Inside a farm drone's plastic body we need a floor that backs up the landing gear and carries the electronics. It lies on a flat belly of radius 120. Measure from the body's axis.

From below come M4 leg screws at radii 85 and 105, 14.5 mm either side of bearings 30, 150, 210 and 330°, and four M4 payload screws on a 100 mm square. Nobody can hold a nut inside. Four M8 fittings pass at (±36, ±94). Six upright ribs, 1.5 mm thick, stand at 30°, 90° and so on, with 8 mm tabs centred on radius 110. A 110 mm circuit board stands above on six M3 posts at radius 48, on the same bearings.

A regulator, 42 × 17 mm, lies radially at radius 78, bearing 30°, and sheds 4 W here. Keep the belly drains at (0, ±28) and (±100, 0) open. A landing brings 175 N per leg; the payload weighs 3 kg. 200 a year.

The floor spreads screw loads over a plastic belly and takes heat from the regulator, so it is metal: 1.5 mm 6061-T6, laser-cut and anodised. All its features are holes in a flat disc, which the laser cuts with no tooling.

At 236 mm across, it stays 2 mm inside the edge of the flat belly. The twenty M4 positions have 5.4 mm holes for clinch nuts, so legs and payload can be bolted from outside with nobody holding a nut. Six 4.2 mm holes take pressed-in M3 board posts. Slots of 8.3 × 1.7 mm locate the ribs' tabs, with room for adhesive.

A 76 mm opening in the middle and six radial slots, 62 × 16 mm, save weight. The slots lie at 0°, 60° and so on, between the leg positions. That leaves solid metal under the regulator at 30° and round every leg screw. The openings also lie over all four drains, so water on the floor can reach them.

The part in FreeCAD (millimetres):

```python
"""Floor."""

import math
import FreeCAD as App
import Part
from FreeCAD import Vector

ARMS = 6
ARM_STEP = 360 / ARMS
LEG_BEARINGS = (30, 150, 210, 330)
SHEET = 1.5
M8_CLEAR = 8.4
CLINCH_HOLE = {3: 4.2, 4: 5.4}
FLOOR_R = 118
RIB_TAB = 8
RIB_SLOT = 1.7
FLOOR_TAB_R = 110
PAYLOAD_SQUARE = 100
MOUNT_IN = 80
MOUNT_L = 30
MOUNT_SCREWS = (20, 29)  # along and across the strut
BOARD_HOLE_R = 48
STICK_R = 78
ANTENNA_X = 36
ANTENNA_Y = 94
SIDES = (-1, 1)


def polar(r, bearing, across=0):
    a = math.radians(bearing)
    return (r * math.cos(a) - across * math.sin(a), r * math.sin(a) + across * math.cos(a))


def circle_of(r, count, start=0):
    return [polar(r, start + 360 * k / count) for k in range(count)]


MOUNT_HOLES = [((MOUNT_L + i * MOUNT_SCREWS[0]) / 2, j * MOUNT_SCREWS[1] / 2) for i in SIDES for j in SIDES]
LEG_HOLES = [polar(MOUNT_IN + u, b, v) for b in LEG_BEARINGS for u, v in MOUNT_HOLES]
PAYLOAD_HOLES = [(i * PAYLOAD_SQUARE / 2, j * PAYLOAD_SQUARE / 2) for i in SIDES for j in SIDES]
ANTENNA_HOLES = [(i * ANTENNA_X, ANTENNA_Y) for i in SIDES]
PANEL_HOLES = [(x, -y) for x, y in ANTENNA_HOLES]  # arming button, payload jack
BOARD_HOLES = circle_of(BOARD_HOLE_R, ARMS, ARM_STEP / 2)


def holes(*groups):
    """Cylinders through the sheet, from groups of (places, diameter)."""
    return [Part.makeCylinder(d / 2, SHEET, Vector(x, y, 0)) for places, d in groups for x, y in places]


def slot_overall(length, width, x):
    """A round-ended slot along X, centred at x."""
    r = width / 2
    h = length / 2 - r
    a, b = Vector(x - h, -r, 0), Vector(x + h, -r, 0)
    c, d = Vector(x + h, r, 0), Vector(x - h, r, 0)
    wire = Part.Wire([
        Part.LineSegment(a, b).toShape(),
        Part.Arc(b, Vector(x + h + r, 0, 0), c).toShape(),
        Part.LineSegment(c, d).toShape(),
        Part.Arc(d, Vector(x - h - r, 0, 0), a).toShape(),
    ])
    return Part.Face(wire).extrude(Vector(0, 0, SHEET))


def around(shape, start=0):
    """Copies of a shape, one for each arm."""
    return [shape.rotated(Vector(0, 0, 0), Vector(0, 0, 1), start + k * ARM_STEP) for k in range(ARMS)]


floor = Part.makeCylinder(FLOOR_R, SHEET)
cuts = [Part.makeCylinder(BOARD_HOLE_R - 10, SHEET)]
cuts += holes(
    (LEG_HOLES + PAYLOAD_HOLES, CLINCH_HOLE[4]),
    (BOARD_HOLES, CLINCH_HOLE[3]),
    (PANEL_HOLES + ANTENNA_HOLES, M8_CLEAR),
)
tab_l = RIB_TAB + 0.3
cuts += around(Part.makeBox(tab_l, RIB_SLOT, SHEET, Vector(FLOOR_TAB_R - tab_l / 2, -RIB_SLOT / 2, 0)), ARM_STEP / 2)
cuts += around(slot_overall(62, 16, STICK_R))

result = floor.cut(cuts)
Part.show(result)
```
